Body of a box-shaped sensor head on a robot arm, 120 a year. Datum: centre of the arm's flange, under the head; x points to the rear, z up.

- Flange: four M6 threads on Ø50 at 45°, and a Ø6 pin at x = 25.
- Front frame and rear plate close the ends, at x = −52 and x = 126. Both are 135 × 114 mm with R22 corners, and the body should match that outline. Their M3 screws are at y = ±57, z = 30 and 58.
- A sensor shelf stands on four M4 studs at x = 40 and 110, y = ±43.
- A lid completes the outline from z = 83 up. It has M4 threads inside the side walls, at x = −27 and 106, z = 76.

The shelf goes in from above, with the sensors already screwed to it from below, and its own four screws must be reachable with the lid off. The complete head may weigh up to 5 kg.

The outline is the same from front to rear, so the shell is a 6063 extrusion, sawn to 178 mm. A year's need is only 120 × 0.178 = 21 m, and one die replaces bending, welding and separate screw blocks.

The section is an open trough, 83 mm high, so the sensors go in from above. The side walls are 3 mm, to save mass. The floor is 5 mm, because it carries the whole head on four M6 bolts and holds the threads of the M4 studs.

Two ribs on each side, 7 mm thick, stand 11 mm into the trough. They run the full length, so M3 holes tapped 9 mm deep into their ends hold both the front frame and the rear plate. The remaining holes are drilled: Ø6.6 for the bolts, Ø6.1 for the pin and Ø4.5 for the lid's screws.

CAD program (build123d, mm):

```python
"""Head shell."""

from dataclasses import dataclass
from build123d import *

PITCH = {2.5: 0.45, 3: 0.5, 4: 0.7, 5: 0.8, 6: 1, 8: 1.25, 10: 1.5, 12: 1.75, 22: 1.5, 25: 1.5}
CLEAR = {2.5: 2.9, 3: 3.4, 4: 4.5, 5: 5.5, 6: 6.6, 8: 9, 10: 11}
TOOL_PCD = 50
HEAD_L, HEAD_W, HEAD_H, HEAD_R, HEAD_FRONT = 190, 135, 114, 22, -60
HEAD_WALL = 3
HEAD_FLOOR = 5
HEAD_SEAM = 83
BEZEL_T, BACK_T = 8, 4
HEAD_X = (HEAD_FRONT + BEZEL_T, HEAD_FRONT + HEAD_L - BACK_T)
LID_SCREW_X = (-27, 106)
LID_SCREW_Z = 76
RIB_Y, RIB_Z, RIB_T = 57, (30, 58), 7
SHELF_POST_X, SHELF_POST_Y = (40, 110), 43
X = Vector(1, 0, 0)
HERE = Location()
FLIP = Rot(180, 0, 0)
HANGING = (Align.CENTER, Align.CENTER, Align.MAX)


@dataclass
class Holes:
    """A pattern of like holes. Each place lies at a mouth, with z out of the metal."""

    places: list
    d: float
    depth: float
    kind: str = "drill"  # drill, tap or ream
    blind: bool = False
    sink: float = 0  # diameter of a countersink
    counterbore: tuple = ()  # diameter and depth
    fine: float = 0  # pitch of a fine thread

    @property
    def pitch(self):
        return self.fine or PITCH[self.d]

    @property
    def pilot(self):
        return round(self.d - self.pitch, 2 if self.d < 3 else 1) if self.kind == "tap" else round(self.d - (0.2 if self.d < 13 else 0.5), 1) if self.kind == "ream" else self.d

    @property
    def drilled(self):
        return self.depth + self.blind * (round(3 * self.pitch, 1) if self.kind == "tap" else 1 if self.kind == "ream" else 0)


def drill(*patterns):
    for h in patterns:
        with Locations(*h.places):
            Cylinder(h.d / 2, h.depth, align=HANGING, mode=Mode.SUBTRACT)
            if h.drilled > h.depth:
                Cylinder(h.pilot / 2, h.drilled, align=HANGING, mode=Mode.SUBTRACT)
            if h.counterbore:
                Cylinder(h.counterbore[0] / 2, h.counterbore[1], align=HANGING, mode=Mode.SUBTRACT)
        if h.sink:
            with Locations(*[p * Pos(0, 0, 1) for p in h.places]):
                Cone(0.5, h.sink / 2 + 1, h.sink / 2 + 0.5, align=HANGING, mode=Mode.SUBTRACT)


def bolt_circle(pcd, count, z, start=0, down=False):
    return [Rot(0, 0, start + 360 * k / count) * Pos(pcd / 2, 0, z) * (FLIP if down else HERE) for k in range(count)]


def facing(point, way):
    return Plane(origin=point, z_dir=way).location


def head_section(inset=0):
    with BuildSketch(mode=Mode.PRIVATE) as outline:
        with Locations((0, HEAD_H / 2)):
            RectangleRounded(HEAD_W - 2 * inset, HEAD_H - 2 * inset, HEAD_R - inset)
    return outline.sketch


def rib_ends(x, way):
    return [facing((x, j * RIB_Y, z), way) for j in (-1, 1) for z in RIB_Z]


def lid_screw_seats(y):
    return [facing((x, j * y, LID_SCREW_Z), (0, j, 0)) for j in (-1, 1) for x in LID_SCREW_X]


def shelf_posts(z):
    return [Pos(x, j * SHELF_POST_Y, z) for x in SHELF_POST_X for j in (-1, 1)]


def head_shell_section():
    with BuildSketch() as shell:
        add(head_section())
        with Locations((0, (HEAD_FLOOR + HEAD_H) / 2)):
            RectangleRounded(HEAD_W - 2 * HEAD_WALL, HEAD_H - HEAD_FLOOR, HEAD_R - HEAD_WALL, mode=Mode.SUBTRACT)
        with Locations((0, HEAD_SEAM)):
            Rectangle(2 * HEAD_W, HEAD_H, align=(Align.CENTER, Align.MIN), mode=Mode.SUBTRACT)
        reach = HEAD_W / 2 - 1 - RIB_Y + RIB_T / 2
        with Locations(*[(j * (HEAD_W / 2 - 1 - reach / 2), z) for j in (-1, 1) for z in RIB_Z]):
            RectangleRounded(reach, RIB_T, 1.5)
    return shell.sketch


def head_shell_holes():
    return dict(
        flange=Holes(bolt_circle(TOOL_PCD, 4, HEAD_FLOOR, 45), CLEAR[6], HEAD_FLOOR),
        pin=Holes(bolt_circle(TOOL_PCD, 1, HEAD_FLOOR), 6.1, HEAD_FLOOR),
        post=Holes(shelf_posts(HEAD_FLOOR), 4, HEAD_FLOOR, "tap"),
        end=Holes(rib_ends(HEAD_X[0], -X) + rib_ends(HEAD_X[1], X), 3, 9, "tap", blind=True),
        lid=Holes(lid_screw_seats(HEAD_W / 2), CLEAR[4], HEAD_WALL),
    )


with BuildPart() as shell:
    extrude(Plane.YZ.offset(HEAD_X[0]) * head_shell_section(), HEAD_X[1] - HEAD_X[0], dir=X)
    drill(*head_shell_holes().values())

result = shell.part
```
